The deck is the floor of a small quadcopter and joins everything else. Datum: machine centre, x forward, y left, in mm.

- M3 screws from below: arms (±26, ±19.8) and (±35.7, ±10.2); board stack (±15.25, ±15.25); posts (69.5, ±15.2) and (−86.5, ±11).
- Board patterns: 20 mm square for M2 at the centre. At x = −62, a 20 mm square for M2 and a 30.5 mm square for M3.
- Two upright 2 mm plates at y = ±10.5 stand in it on 6 mm tabs at x = 61 and 76.
- A tie round the deck at x = 52.5 holds a receiver; its corners are at y = ±16.
- A 2 W transmitter at x = −86.5 sheds its heat here.
- Load: 9.5 N upward at each motor, (±72, ±86.5), and crash knocks of 150 N at one.
- Outdoors, dry, up to 40 °C. 500 a year.

The deck must carry bending and spread heat, so it is 2 mm aluminium 7075, routed from sheet and anodised.

The outline follows the holes. It is 38 mm wide in the middle, swells at the arm screws and narrows to 26 mm in the rear bay, with ears for the outer board holes there. At x = 52.5 it is 32 mm wide, as the tie needs.

A 14 mm vent under the boards leaves 24 mm of metal. Two motors give at most 2 × 9.5 × 72 = 1,370 N·mm there. With a section modulus of 24 × 2² / 6 = 16 mm³ that is 86 MPa, well under the yield of about 500 MPa. A 150 N knock could give 150 × 72 / 16 = 675 MPa if nothing above helped; to be tested.

The sixteen holes for screws from below are 3.2 mm, with 3.8 mm lead-ins on the underside to guide the screws. The tab slots are 2.3 mm wide, which leaves 0.15 mm a side for the sheet's tolerance. Six windows lighten the tail.

CAD program (CadQuery, mm):

```python
"""Deck. Lies underside up; z = 0 is its upper face."""

import math
import cadquery as cq

CORNERS = {"rear right": (-1, -1), "front right": (1, -1), "front left": (1, 1), "rear left": (-1, 1)}
PLATE_T = 2
SIDE_T = 2
M3_CLEAR = 3.2
M2_CLEAR = 2.2
LEAD_IN_D = 3.8  # chamfer where a screw enters a plate
NOSE_POST, MID_POST, TAIL_POST = (69.5, 15.2), (35.7, 10.2), (-86.5, 11)
ARM_BOLT = (26, 19.8)
STACK, SMALL_STACK = 30.5, 20  # the two standard board patterns
BAY_X = -62  # middle of the rear bay's board pattern
DECK_HALF = [(-92.5, 14, 3), (-87, 16.5, 3), (-82.5, 16, 2), (-77.5, 20, 3), (-69.5, 13, 5), (-55, 13, 5), (-47, 19.5, 3), (-39, 17, 3), (-26, 27, 5), (-17, 19, 8),
             (17, 19, 8), (26, 27, 5), (39, 16, 5), (60, 16, 3), (67, 21.5, 4), (77, 20, 9), (84, 11, 3), (81.5, 7, 2), (76, 6, 3), (74, 0, 5)]
DECK_WINDOWS = [[(-81, 2, 1.5), (-71.5, 2, 1.5), (-70.5, 7.5, 1.5), (-79, 7.5, 1.5)], [(-68.5, 2, 1.5), (-61.5, 2, 1.5), (-59.5, 7, 1.5), (-67.5, 7.5, 1.5)],
                [(-58.5, 2, 1.5), (-43.5, 2, 1.5), (-43.5, 6, 1.5), (-56.5, 7, 1.5)]]
DECK_VENT_D = 14  # under the speed controller
CAMERA_W = 19
TAB_X, TAB_L, TAB_PLAY = (61, 76), 6, 0.15  # the play takes up the sheet's tolerance in thickness


def pair(x, y):
    return [(x, y), (x, -y)]


def four(x, y):
    return [(sx * x, sy * y) for sx, sy in CORNERS.values()]


def whole(half):
    """A half outline and its mirror image."""
    return half + [(x, -y, r) for x, y, r in reversed(half) if y]


def outline(corners):
    """A closed outline through (x, y, radius) corners, each rounded to its own radius."""
    points, ends = [cq.Vector(x, y) for x, y, _ in corners], []
    for k, (p, (_, _, r)) in enumerate(zip(points, corners)):
        a, b = (points[k - 1] - p).normalized(), (points[(k + 1) % len(points)] - p).normalized()
        half = math.acos(a.dot(b)) / 2
        ends.append((p + a * (r / math.tan(half)), p + (a + b).normalized() * (r / math.sin(half) - r), p + b * (r / math.tan(half))))
    path = cq.Workplane("XY").moveTo(ends[-1][2].x, ends[-1][2].y)
    for start, middle, end in ends:
        path = path.lineTo(start.x, start.y).threePointArc((middle.x, middle.y), (end.x, end.y))
    return path.close()


def both_sides(windows):
    return [outline([(x, side * y, r) for x, y, r in window]) for window in windows for side in (1, -1)]


TALL_POSTS = pair(*NOSE_POST) + pair(*TAIL_POST)
SHORT_POSTS = four(*MID_POST)
STACK_POSTS = four(STACK / 2, STACK / 2)
DECK_BOLTS = TALL_POSTS + SHORT_POSTS + STACK_POSTS + four(*ARM_BOLT)
SIDE_Y = (CAMERA_W + SIDE_T) / 2
TAB_SLOT_W = SIDE_T + 2 * TAB_PLAY

deck = outline(whole(DECK_HALF)).extrude(PLATE_T)
for window in both_sides(DECK_WINDOWS):
    deck = deck.cut(window.extrude(PLATE_T))

deck = (
    deck.faces(">Z").workplane(origin=(0, 0, PLATE_T))
    .hole(DECK_VENT_D)
    .faces(">Z").workplane(origin=(0, 0, PLATE_T))
    .pushPoints([p for x in TAB_X for p in pair(x, SIDE_Y)])
    .slot2D(TAB_L + TAB_SLOT_W, TAB_SLOT_W)
    .cutThruAll()
    .faces(">Z").workplane(origin=(0, 0, PLATE_T))
    .pushPoints(DECK_BOLTS)
    .cskHole(M3_CLEAR, LEAD_IN_D, 90)
    .faces(">Z").workplane(origin=(0, 0, PLATE_T))
    .pushPoints([(BAY_X + x, y) for x, y in STACK_POSTS])
    .hole(M3_CLEAR)
    .faces(">Z").workplane(origin=(0, 0, PLATE_T))
    .pushPoints(four(SMALL_STACK / 2, SMALL_STACK / 2) + [(BAY_X + x, y) for x, y in four(SMALL_STACK / 2, SMALL_STACK / 2)])
    .hole(M2_CLEAR)
)

result = deck
```
